- Anchors the foot of a rubber boot to a motor bracket in a bench mixer. The rubber is moulded onto it.
- Datum: the bracket's flat top, on the motor axis. The bracket is a disc of 39 mm radius with lugs.
- Three M4 screws, 42 mm from the axis at 90, 210 and 330°, go through both into the base. Their heads are 7 mm across.
- The boot's foot spans 32.5 to 37.5 mm radius.
- Inside, a weight turns at 27 mm radius, and motor screw heads reach 24 mm radius.
- Room: 52 mm radius at the lugs.
- Load: about 14 N sideways from the rubber, turning at 50 Hz.
- Splashes of water and ethanol may reach the outside.
- Quantity: 3,000 a year.

Rubber alone would creep from under three screws, so the boot's foot is bonded to a rigid ring. Steel sheet 2 mm thick, laser cut, is flat and cheap at this volume, and zinc plating protects it from splashes.

The bore is 68 mm, so the rubber holds on its edge and on the top face beside it. It stays 7 mm outside the turning weight's circle. The outside follows the bracket at 39 mm radius, which makes the ring 5 mm wide: 3.5 mm for rubber and 1.5 mm bare for the mould to close on.

Three lugs, 14 mm wide, reach out to the screws. Their 4.5 mm holes leave 4.75 mm of steel to the edge. The inner corners of the lugs have 2 mm radii, because the load alternates 50 times a second.

The part in build123d (millimetres):

```python
"""Boot ring."""

from math import cos, radians, sin
from build123d import *

PILLAR_R = 42
BRACKET_R = 39
LUG_W = 14
LUG_ANGLES = (90, 210, 330)
TIE_R = 43
TIE_W = 10
RING_T = 2
RING_BORE = 68
UP = (Align.CENTER, Align.CENTER, Align.MIN)


def polar(r, angle):
    return r * cos(radians(angle)), r * sin(radians(angle))


def lugged_disc(ears=()):
    """The outline that motor bracket and boot ring share, with ears for cable ties at these angles."""
    with BuildSketch() as disc:
        Circle(BRACKET_R)
        tabs = [(PILLAR_R, LUG_W, 4.5, angle) for angle in LUG_ANGLES] + [(TIE_R, TIE_W, 4, angle) for angle in ears]
        for r, width, _, angle in tabs:
            with Locations(polar(r / 2, angle)):
                SlotCenterToCenter(r, width, rotation=angle)
        fillet([v for v in disc.vertices() if Vector(v).length < BRACKET_R + 0.1], 2)
        for r, _, hole, angle in tabs:
            with Locations(polar(r, angle)):
                Circle(hole / 2, mode=Mode.SUBTRACT)
    return disc.sketch


with BuildPart() as ring:
    extrude(lugged_disc(), RING_T)
    Cylinder(RING_BORE / 2, RING_T, align=UP, mode=Mode.SUBTRACT)

result = ring.part
```
